We're building a rover wheel from two side discs with a rubber tread laced between them. This note is for the disc on the vehicle's side.

All sizes are about the wheel's axis. A fixed plate of the wheel arm, 25.6 mm in diameter, sits inside the disc's plane and must not rub. Four spacers hold the two sides together, each with a split tab of 3.68 x 3 mm, 3 mm long, the wide way tangential, centred at 17 mm radius. A clutch ring of 19.3 mm radius lies flat against the disc.

The tread is a rubber strip, 6 x 1 mm. It passes through the disc at 14 even places, its outer face there at 21.9 mm radius, and then wraps over the edge. The finished wheel measures 56 mm over the tread's crown, which bulges nearly 2 mm above the edges.

It carries 1 N at most. Home assembly, no glue. 40,000 a year.

Loads are negligible, so the holes decide this piece. It is a disc of 3 mm birch plywood, laser-cut, as thick as the spacers' tabs are long.

The rim is 50 mm in diameter. With 1 mm of rubber over it and the bulge between the discs, the tread comes to 56 mm. The bore is 26.5 mm and clears the fixed plate by 0.45 mm all round.

Four slots of 3.6 x 3 mm grip the spacers' tabs. Outside them lie 14 lacing slots, 6.3 mm long for the 6 mm strip and 2.3 mm wide, so the rubber threads through easily. They start at 19.6 mm radius, just outside the clutch ring, which therefore can't cover them.

About 2.9 mm of wood remains outside the lacing slots and 2.6 mm between them. The tightest place is 1.1 mm, where a spacer's slot comes near a lacing slot.

The part in build123d (millimetres):

```python
"""Inner wheel disc."""

from build123d import *

T = 3
NARROWEST = 2.3
PIN = 3.6
TAB = 4.2
CUT = Mode.SUBTRACT
RIM = 25
BACKING_BORE = 26.5
LOOPS = 14
LACE_WIDTH = 6
LACE_SLOT = 21.9
SPACERS = 4
SPACER_RADIUS = 17


class Span(BaseSketchObject):
    """A rectangle between two x and two y, with corners of a radius."""

    def __init__(self, x0, x1, y0, y1, radius=0, mode=Mode.ADD):
        face = Face(Wire.make_polygon([(x0, y0), (x1, y0), (x1, y1), (x0, y1)]))
        super().__init__(face.fillet_2d(radius, face.vertices()) if radius else face, mode=mode)


class Mortise(BaseSketchObject):
    """A hole for a tab, one thickness wide, lying along the angle way."""

    def __init__(self, x=0, y=0, way=0, width=TAB, thick=T):
        super().__init__(Pos(x, y) * Rot(0, 0, way) * Face.make_rect(width, thick), mode=CUT)


bore = BACKING_BORE

with BuildPart() as disc:
    with BuildSketch():
        Circle(RIM)
        Circle(bore / 2, mode=CUT)
        with PolarLocations(0, SPACERS):
            Mortise(SPACER_RADIUS, 0, 90, PIN)
        with PolarLocations(0, LOOPS):
            Span(LACE_SLOT - NARROWEST, LACE_SLOT, -LACE_WIDTH / 2 - 0.15, LACE_WIDTH / 2 + 0.15, mode=CUT)
    extrude(amount=T / 2, both=True)

result = disc.part
```
